In a welded machine frame, some table legs stand askew on the floor rails, and something has to join the two. The rail is a 60 mm wide tube whose top is flat for 48 mm; the leg is a 60 mm square tube with 6 mm corners, open below, centred on the rail and turned 32° to it, and it will be cut to suit the height that the joint takes. It brings 0.75 kN straight down, the joint is welded and painted for indoor use, and 160 are needed a year.

Turned by 32°, the leg's corners reach 39 mm from the rail's middle, 9 mm past its side. Welded straight on, the leg would be open there and have no metal under its corners. A flat pad closes it and carries it all round.

I make the pad 74 mm square and set it in line with the leg. That leaves a 7 mm ledge on each side for the fillet weld. The corners have an 8 mm radius.

It is 8 mm S235, cut by laser, with no holes. If half the load came down 15 mm outside the rail's flat, 375 N × 15 mm over a 40 mm width would give 13 MPa.

CAD program (CadQuery, mm):

```python
"""Leg pad."""

import cadquery as cq

LEG_PAD = 8

result = cq.Workplane("XY").rect(74, 74).extrude(LEG_PAD).edges("|Z").fillet(8)
```
